The part wanted is the inner suspension of a woofer: it centres the voice coil and pulls it back to rest. It joins a coil former 25.8 mm in outer diameter to the front of a flat steel shelf, usable from 77 to 87 mm diameter. Take the shelf's face as datum. The coil works 3 mm each way and may be driven to 6 mm. Behind the shelf is a floor, 6 mm back; in front, the cone's neck comes within 5 mm at rest. The coil has only about 0.3 mm free on either side, so sideways it must be held firmly. Indoor use; 20,000 a year.

Soft along the axis and stiff across it: that calls for a corrugated disc. I press it from cloth stiffened with phenolic resin, 0.5 mm thick, between hot dies that also cut the bore and the rim.

Four ridges, about 1.2 mm high, lie between radius 17 and 36.5. With bends of 1.5 mm radius they hold about 2 mm of spare length. At 6 mm of travel the free span needs only about 0.75 mm more, so the cloth unfolds and is not stretched.

All ridges stand forward of the glued face. The full 6 mm behind stays free, and the front still keeps 3 mm to the cone's neck at rest. The bore is 25.9 mm, which leaves 0.05 mm a side for glue on the former. The rim is 86 mm, with a flat land about 4.5 mm wide on the shelf.

CAD program (CadQuery, mm):

```python
"""Spider. Corrugated cloth; z = 0 is the basket's shelf, and the front lies toward -z."""

import cadquery as cq

SHELF_IN = 36.5
FORMER_D = 25.8
GLUE_PLAY = 0.1
SPIDER_D, SPIDER_T, WAVES, WAVE_IN, WAVE_H, SPIDER_BEND_R = 86, 0.5, 4, 17, 1.5, 1.5
NECK_R = (FORMER_D + GLUE_PLAY) / 2


def spider_line(inner_r, outer_r):
    step = (SHELF_IN - WAVE_IN) / (2 * WAVES)
    waves = [(WAVE_IN + k * step, -SPIDER_T - k % 2 * WAVE_H) for k in range(2 * WAVES + 1)]
    return [(inner_r, -SPIDER_T), *waves, (outer_r, -SPIDER_T)]


def bends(points, radius, rise):
    """Start, middle and end of each bend's arc, on the line raised square to itself by rise."""
    arcs = []
    for before, corner, after in zip(points, points[1:], points[2:]):
        a, p, b = cq.Vector(*before), cq.Vector(*corner), cq.Vector(*after)
        n1 = cq.Vector(a.y - p.y, p.x - a.x).normalized()
        n2 = cq.Vector(p.y - b.y, b.x - p.x).normalized()
        r = radius if n1.cross(n2).z < 0 else -radius  # positive over a crest
        centre = p - (n1 + n2) * (r / (1 + n1.dot(n2)))
        arcs.append([centre + n * (r + rise) for n in (n1, (n1 + n2).normalized(), n2)])
    return arcs


line = spider_line(NECK_R, SPIDER_D / 2)
t = SPIDER_T
bend_r = SPIDER_BEND_R

# underside outwards, then the top side back to the neck
profile = cq.Workplane("XZ").moveTo(*line[0])
for start, middle, end in bends(line, bend_r, 0):
    profile = profile.lineTo(start.x, start.y).threePointArc(middle.toTuple(), end.toTuple())
profile = profile.lineTo(*line[-1]).lineTo(line[-1][0], line[-1][1] + t)
for start, middle, end in reversed(bends(line, bend_r, t)):
    profile = profile.lineTo(end.x, end.y).threePointArc(middle.toTuple(), start.toTuple())
profile = profile.lineTo(line[0][0], line[0][1] + t).close()

result = profile.revolve(360, (0, 0, 0), (0, 1, 0))
```
